- Carries a small control panel behind an opening in a tugger robot's sloping side cover.
- Datum: robot's centre, z from the floor.
- Above is an aluminium deck, underside at z 317, with M4 threads at (−203, 184) and (−203, 240).
- The control panel's back face leans inward by 27.5° from the vertical. Its middle is at (−249.8, 207, 282.6).
- In that face, from its middle (u across, toward −y, and v up the slope), the panel has 3.4 mm holes at (±51, ±21). They are reached from the front.
- Nuts behind the panel, across flats: 19 mm at (−22, −3), 25 mm at (13, −3), 10 mm at (36, 10), 14 mm at (39, −7). Spanners and plugs come from behind.
- A thumb presses the 25 mm nut's button with up to 50 N.
- 100 a year, indoors.

One bend does the job: a flange under the deck and a leaf that lies flat on the panel's back. The sheet is 1.9 mm S235, laser cut and bent by 62.5°, and 114 mm wide so that all four panel screws land on it.

The leaf has 4.2 mm holes for M3 clinch nuts, because nobody can hold a nut there while screwing from the front. A window of 84 × 35 mm lets the controls' nuts through. The largest nut's corners would almost touch its lower edge, so a second cut takes the middle 2.5 mm lower.

The window leaves 22 mm of sheet on one side but only 8 mm on the other, and the button is nearer the narrow side. With a 50 N press, the lower screws pass on about 29 N at 38.5 mm from the window's upper edge, and the one on the narrow side takes up to 18 N of it. That is 0.69 N m on 8 mm of sheet, or about 143 MPa, three fifths of the steel's yield.

CAD program (build123d, mm):

```python
"""Panel bracket."""

import math
from build123d import *

T2 = 1.9
T8 = 7.94
CLEAR = {2: 2.4, 3: 3.4, 4: 4.5, 5: 5.5, 6: 6.6, 8: 9}  # ISO 273 clearance holes
CLINCH = {3: (4.2, 6.3, 1.5), 4: (5.4, 7.9, 2)}  # self-clinching nuts: hole, body, height
SIDES = (-1, 1)
WALL = 3
BAND_DRAFT = 3  # degrees: below its slope the cover's side leans in, so that it leaves the tool
COVER_PLAN = [(63, 404), (228, 351), (262, 315), (276, 281)]  # one quarter, at the rim
COVER_Z, COVER_CREASE, COVER_TOP, COVER_INSET = 213, 247, 328, 44
PANEL_Y, PANEL_Z, PANEL_W, PANEL_H = 207, 285, 114, 56
DECK_Z = COVER_TOP - WALL
DECK_UNDER = DECK_Z - T8
PANEL_SCREW, PANEL_FIXINGS = (51, 21), [(-203, 184), (-203, 240)]


def four(x, y, about=(0, 0)):
    return [(about[0] + i * x, about[1] + j * y) for j in SIDES for i in SIDES]


def inset(points, by, closed=True):
    """An anticlockwise polygon with every side moved inward; of an open line, its inner corners."""
    moved, points = [], points[-1:] + points + points[:1] if closed else points
    for a, b, c in zip(points, points[1:], points[2:]):
        m, n = (Vector(p[1] - q[1], q[0] - p[0]).normalized() for p, q in ((a, b), (b, c)))
        moved.append(tuple(Vector(b) + (m + n) * (by / (1 + m.dot(n))))[:2])
    return moved


def outline(points, radius=0):
    """A polygon as a face, with one radius for all corners or one for each."""
    face = Face(Wire.make_polygon(points))
    for point, r in zip(points, radius if isinstance(radius, list) else [radius] * len(points)):
        if r:
            face = face.fillet_2d(r, [face.vertices().sort_by_distance((*point, 0))[0]])
    return face if face.normal_at().Z > 0 else -face


def strip(points, t, radius):
    """The section of a bent sheet: it lies to the left of the points, and every bend has this inside radius."""
    ways = [(Vector(b) - Vector(a)).normalized() for a, b in zip(points, points[1:])]
    ends = [tuple(Vector(p) + Vector(-w.Y, w.X) * t)[:2] for p, w in ((points[0], ways[0]), (points[-1], ways[-1]))]
    left = [a.cross(b).Z > 0 for a, b in zip(ways, ways[1:])]
    other = [ends[0], *inset(points, t, closed=False), ends[1]]
    return outline(points + other[::-1], [0, *[radius + t * k for k in left], 0, 0, *[radius + t * (not k) for k in reversed(left)], 0])


def holes(d, points, plane=Plane.XY):
    """Through holes in the piece being built."""
    with Locations(plane), Locations(*points):
        Hole(d / 2, 2000)


def band_inset(height):
    return height * math.tan(math.radians(BAND_DRAFT))


def slope_plane(out, along, z):
    """The plane of the cover's sloping side that looks toward `out`."""
    low, out = band_inset(COVER_CREASE - COVER_Z), Vector(out)
    lean = (COVER_INSET - low) / (COVER_TOP - COVER_CREASE)
    rim = COVER_PLAN[-1][0] if out.X else COVER_PLAN[0][1]
    origin = out * (rim - low - lean * (z - COVER_CREASE)) + Vector(0, along, z)
    return Plane(origin, Vector(-out.Y, out.X), out + Vector(0, 0, lean))


PANEL_PLANE = slope_plane((-1, 0), PANEL_Y, PANEL_Z)
PANEL_FACE = PANEL_PLANE.offset(-WALL - 0.3)

seat = PANEL_FACE.offset(-T2)
foot, knee = seat.from_local_coords((0, -PANEL_H / 2 - 2)), seat.from_local_coords((0, (DECK_UNDER - seat.origin.Z) / seat.y_dir.Z))
with BuildPart() as bracket:
    extrude(Plane.XZ.offset(-PANEL_Y) * strip([(PANEL_FIXINGS[0][0] + 10, DECK_UNDER), (knee.X, knee.Z), (foot.X, foot.Z)], T2, T2), PANEL_W / 2, both=True)
    with BuildSketch(seat), Locations((7, 0)):
        RectangleRounded(84, 35, 3)
        with Locations((-5, -8)):
            RectangleRounded(66, 24, 3)
    with BuildSketch(seat), Locations(*four(*PANEL_SCREW)):
        Circle(CLINCH[3][0] / 2)
    extrude(amount=-T2, mode=Mode.SUBTRACT)
    holes(CLEAR[4], PANEL_FIXINGS)

result = bracket.part
```
